- Closes the open side of a label applicator's control housing; removed for service.
- Datum: the cover's outer face, at the housing's lower front corner. Sizes run up, back and inward from there.
- Finished housing: 264 mm high, 79 mm deep.
- The front wall is flush with the housing's front; its edge lies 8 mm inward. The top wall's outer face is 262.5 mm up and the rear wall's 77.5 mm back; both edges lie 3 mm inward. The bottom wall covers the underside; its edge, too, lies 3 mm inward.
- M3 nuts in the rear wall: 13 mm inward, 90 and 230 mm up. One in the top wall: 8 mm inward, 24 mm back.
- An air tube passes a 10 mm hole in the top wall, 13 mm inward and 10 mm back.
- On the rear, another panel starts 21 mm inward. Two screw heads, 5.7 mm across, stand 23 mm inward, 7 and 72 mm up.
- Handling loads only, in a dusty hall. 200 a year.

A flat panel with bent edges does this job, and a brake makes it without tooling. I use 1.5 mm stainless 304: brushed, it needs no paint that would chip each time the cover comes off. The sheet also fills the 1.5 mm by which the finished housing exceeds the top and rear walls.

Each edge does something different:

- **Front:** a 7.7 mm lip meets the front wall edge to edge with a 0.3 mm gap, so the front stays flush.
- **Rear:** a 20 mm flange laps the wall and carries two 3.4 mm holes. It stops 1 mm short of the next panel, but only 0.15 mm short of the two screw heads; the holes' 0.2 mm of play each way lets the cover be set clear of them.
- **Top:** a 16 mm flange laps the wall and takes the third screw. Over the front 16 mm it is cut back to 7.7 mm, because at full width it would cover the air tube's hole.
- **Bottom:** no flange, since the housing's own wall reaches to within 1.5 mm of the cover.

The flanges keep 0.2 mm apart at the corners, so nothing has to be welded.

The part in CadQuery (millimetres):

```python
"""Cover. x is the depth, y the height."""

import math

import cadquery as cq

PZ = (0, 0, 1)
CLEAR = {2: 2.4, 3: 3.4, 4: 4.5, 5: 5.5}
SHEET, BEND_R = 1.5, 1.5
BEND = SHEET + BEND_R
SEAM = 0.2
BOX_LEFT = -8
BOX_DEPTH = 79
BOX_H = 264
COVER_LIP, COVER_TOP, COVER_REAR = 7.7, 16, 20
COVER_TOP_SCREW = (0, 24)
COVER_REAR_X, COVER_REAR_Z = 5, (90, 230)
SHUTOFF_AT = (5, 10, 283)


def block(x0, x1, y0, y1, z0, z1):
    """A box between its faces."""
    return cq.Workplane(origin=(x0, y0, z0)).box(x1 - x0, y1 - y0, z1 - z0, centered=False)


def flange(a, b):
    """The bend on a tray's outer edge a to b, counter-clockwise."""
    edge = cq.Vector(*b) - cq.Vector(*a)
    along = edge.normalized()
    out = along.cross(cq.Vector(*PZ))
    mid_in = BEND - BEND_R * math.sqrt(0.5)
    mid_out = BEND - BEND * math.sqrt(0.5)
    return (
        cq.Workplane(cq.Plane(origin=(a[0], a[1], 0), xDir=out * -1, normal=along))
        .moveTo(0, BEND)
        .lineTo(SHEET, BEND)
        .threePointArc((mid_in, mid_in), (BEND, SHEET))
        .lineTo(BEND, 0)
        .threePointArc((mid_out, mid_out), (0, BEND))
        .close()
        .extrude(edge.Length)
    )


top = BOX_H - BEND
side_top = BOX_H - SHEET - SEAM

cover = block(BEND, BOX_DEPTH - BEND, 0, top, 0, SHEET)

# front lip
cover = cover.union(flange((0, top), (0, 0))).union(block(0, SHEET, 0, side_top, BEND, COVER_LIP))

# rear
rear_holes = (
    cq.Workplane("YZ", origin=(BOX_DEPTH, 0, 0))
    .pushPoints([(z, COVER_REAR_X - BOX_LEFT) for z in COVER_REAR_Z])
    .circle(CLEAR[3] / 2)
    .extrude(-SHEET)
)
cover = (
    cover.union(flange((BOX_DEPTH, 0), (BOX_DEPTH, top)))
    .union(block(BOX_DEPTH - SHEET, BOX_DEPTH, 0, side_top, BEND, COVER_REAR))
    .cut(rear_holes)
)

# top, cut back round the inlet tube
top_hole = (
    cq.Workplane("XZ", origin=(0, BOX_H, 0))
    .center(COVER_TOP_SCREW[1], COVER_TOP_SCREW[0] - BOX_LEFT)
    .circle(CLEAR[3] / 2)
    .extrude(SHEET)
)
cover = (
    cover.union(flange((BOX_DEPTH - BEND, BOX_H), (BEND, BOX_H)))
    .union(block(0, BOX_DEPTH, BOX_H - SHEET, BOX_H, BEND, COVER_LIP))
    .union(block(SHUTOFF_AT[1] + 6, BOX_DEPTH, BOX_H - SHEET, BOX_H, BEND, COVER_TOP))
    .cut(top_hole)
)

result = cover
```
